This is the outer upright plate of a box girder, one of two that carry a 25 t rail cart. Measure heights down from the deck's underside and lengths from the cart's middle.

- Deck: lies on the upper edge at 0.
- End plates: inner faces at ±2213.
- Bottom flange: upper face at -403, ending at ±1430.
- Axle box seats: bent 25 mm plates. Each has an upright outer face at ±1430, an outer bend radius of 65, and a level upper face at -218 that runs to the end plate.
- Axles: at ±1600.

Everything is welded. The proof load puts 77 kN on this plate at mid-span, and each seat pushes up with as much as 95 kN. The cart works indoors and is painted. We need 60 a year.

The plate has to be deep where the load bends it and shallow where it passes over the axle boxes. One plasma-cut piece of 25 mm S235 does both, with no joint at the step. It is 4426 long, 403 deep between the seats and 218 deep above them.

At mid-span the moment is 77 kN x 3.2 m / 4 = 62 kN m. The web alone has 25 x 403² / 6 = 677 cm³, so it would see 91 MPa even without its flanges. Over a seat, 95 kN on 25 x 218 is 17 MPa in shear.

Each inner corner of the step has a radius of 65. It lies on the seat's bend, so the fillet weld runs on round it without a gap, and the corner has no sharp notch. The outline is symmetrical, so the plate fits either way round.

The part in CadQuery (millimetres):

```python
"""Outer web. Deep between the wheels and stepped over the seats; the origin lies at its upper edge."""

import cadquery as cq

WHEEL_D, FLANGE_D = 400, 440
RAIL_Z = (FLANGE_D - WHEEL_D) / 2
DECK_Z = RAIL_Z + 600
DECK_T = 12
UNDER = DECK_Z - DECK_T
END_Y = 2213
WHEELBASE = 3200
AXLE_Y, AXLE_Z = WHEELBASE / 2, RAIL_Z + WHEEL_D / 2
BOX_R = 130
SEAT_PAD_T = 12
SHIMS = THICK_SHIM, SHIM_T, THIN_SHIM = 1.2, 1, 0.8  # two to four of these give 1.6 to 4.8 in steps of 0.2, so each box is levelled within 0.1
SEAT_R = BOX_R + sum(SHIMS) + SEAT_PAD_T
GIRDER_T = 25
GIRDER_Z = RAIL_Z + 160
SEAT_BEND = 40
SEAT_TOP, STEP_Y = AXLE_Z + SEAT_R + GIRDER_T, AXLE_Y - SEAT_R - GIRDER_T


def mirrored(points):
    return points + [(-x, y) for x, y in reversed(points)]


half = [(STEP_Y, GIRDER_Z + GIRDER_T), (STEP_Y, SEAT_TOP), (END_Y, SEAT_TOP), (END_Y, UNDER)]
web = (
    cq.Workplane("XY")
    .polyline(mirrored([(y, z - UNDER) for y, z in half]))
    .close()
    .extrude(GIRDER_T)
    .edges(
        cq.selectors.BoxSelector(
            (-STEP_Y - 1, SEAT_TOP - UNDER - 1, 1),
            (STEP_Y + 1, SEAT_TOP - UNDER + 1, GIRDER_T - 1),
        )
    )
    .fillet(SEAT_BEND + GIRDER_T)
)

result = web
```
